- Sets the running clearance of a pump slide: its two grip plates are screwed to a block that is exactly as thick as the gun body between them, 18 mm, and would rub without this part.
- Wanted clearance: 0.4 to 0.6 mm on each side.
- Datum: middle of the block's top edge, Y up. The block is 74 mm long and 12.5 mm high; its ends drop 1.5 mm and then slope in by 11 mm to the bottom.
- Two 3.5 mm wood screws cross it from the grip plate. They stand at X ±19 on one face of the block and X ±9 on the other, all at Y −6.
- Squeezed by the player's hand; the edges are in view. Above the block, four 6 mm dowels pass through slots in the gun body and are glued into both grip plates, which keeps the gap there under the squeeze.
- 400 a year, two per slide.

The thickness is the whole job, so I take 0.5 mm maple veneer, in the middle of the wanted range. Routing a gap of that size into the block or the plates would depend on depth setting; a sheet brings it ready made, and wood looks right along the visible edge. Laser cutting suits it, because a router could lift or tear so thin a piece.

The outline is the block's own, so the edges finish flush and the squeeze spreads over the whole face. All four screw positions are cut, so one piece fits either face. The holes are 3.7 mm, clear of the 3.5 mm thread: the screw then pulls the layers together and doesn't jack the veneer off the block.

CAD program (CadQuery, mm):

```python
"""Spacer veneer.

Y is measured from the gun body's top edge, so the middle of the block's top edge lies at (0, -64.5).
"""

import cadquery as cq

HEIGHT = 64
SLIDE_L = 74
SLIDE_BOTTOM = -77
SLIDE_CORNER = 11
SCREW_HOLE = 3.7
SCREW_PITCH, SCREW_Y = 38, -70.5
LEFT_SCREW_PITCH = 18  # the left screws have pilots of their own, so their tips pass the right ones in thin plywood
SLIDE_PLAY = 0.5  # a veneer on each face of the spacer sets it, and the glued dowels keep it under the hand's grip
SPACER_TOP = -HEIGHT - SLIDE_PLAY

RIGHT_SCREWS = [(side * SCREW_PITCH / 2, SCREW_Y) for side in (-1, 1)]
LEFT_SCREWS = [(side * LEFT_SCREW_PITCH / 2, SCREW_Y) for side in (-1, 1)]
SLIDE_SCREWS = sorted(RIGHT_SCREWS + LEFT_SCREWS)

end, knee = SLIDE_L / 2, SLIDE_BOTTOM + SLIDE_CORNER
radius = min(4, SPACER_TOP - knee - 0.5)

veneer = (
    cq.Workplane("XY")
    .polyline([
        (-end, SPACER_TOP),
        (-end, knee),
        (SLIDE_CORNER - end, SLIDE_BOTTOM),
        (end - SLIDE_CORNER, SLIDE_BOTTOM),
        (end, knee),
        (end, SPACER_TOP),
    ])
    .close()
    .extrude(SLIDE_PLAY)
    .edges("|Z").edges(">>Y[1]").fillet(radius)
    .edges("|Z").edges("<Y").fillet(4)
    .edges("|Z").edges(">Y").fillet(0.5)
    .faces(">Z").workplane(origin=(0, 0, 0))
    .pushPoints(SLIDE_SCREWS)
    .hole(SCREW_HOLE)
)

result = veneer
```
